Two posts hold up the rear of the electronics tray in a pipe crawler's hull. The tray is 2 mm aluminium sheet, and its front end already rests on a machined face 48 mm above the hull floor, so the posts must bring the rear to the same level.

At each post the floor has an M4 thread 6 mm deep and the tray a 4.5 mm hole, in line above it. A power converter stands 7.5 mm to one side of that axis and a running chain 9.5 mm to the other.

The post carries its share of the boards, under 1 kg, plus jolts from the wheels and whatever clamping you choose. The hull is dry and gas-filled. Quantity: 480 a year.

A plain sleeve does this job: one long M4 screw passes through tray and post into the floor, so the post needs no thread of its own.

I turn it from 6061 bar, 10 mm outside with a 4.5 mm bore. That leaves 2.5 mm to the converter and 4.5 mm to the chain. The length is 48 mm, faced at both ends, since an error there would bend the tray.

The screw's clamping force is the real load. With 2.5 kN on the end face, about 49 mm² inside its small chamfers, the pressure is 51 MPa, well within what 6061-T6 bears. The chamfers of 0.3 mm keep burrs from holding the post off its seat.

CAD program (build123d, mm):

```python
"""Tray post."""

import math
from build123d import *

FLOOR = 76
TRAY_Z = 124
CLEARANCE = {1.6: 1.8, 2: 2.4, 2.5: 2.9, 3: 3.4, 4: 4.5, 5: 5.5, 6: 6.6}


def spun(profile):
    """The solid that a profile of (radius, z) sweeps about z."""
    corners = [p for p, q in zip(profile, profile[1:] + profile[:1]) if math.dist(p, q) > 1e-6]
    return Solid.revolve(Face(Wire.make_polygon([(r, 0, z) for r, z in corners])), 360, Axis.Z)


def turned(profile, place=Location(), mode=Mode.ADD):
    add(place * spun(profile), mode=mode)


def sleeve(bore, outside, z0, z1, edge=0.2):
    a, b = bore / 2, outside / 2
    return [(a + edge, z0), (b - edge, z0), (b, z0 + edge), (b, z1 - edge), (b - edge, z1), (a + edge, z1), (a, z1 - edge), (a, z0 + edge)]


with BuildPart() as post:
    turned(sleeve(CLEARANCE[4], 10, 0, TRAY_Z - FLOOR, 0.3))

result = post.part
```
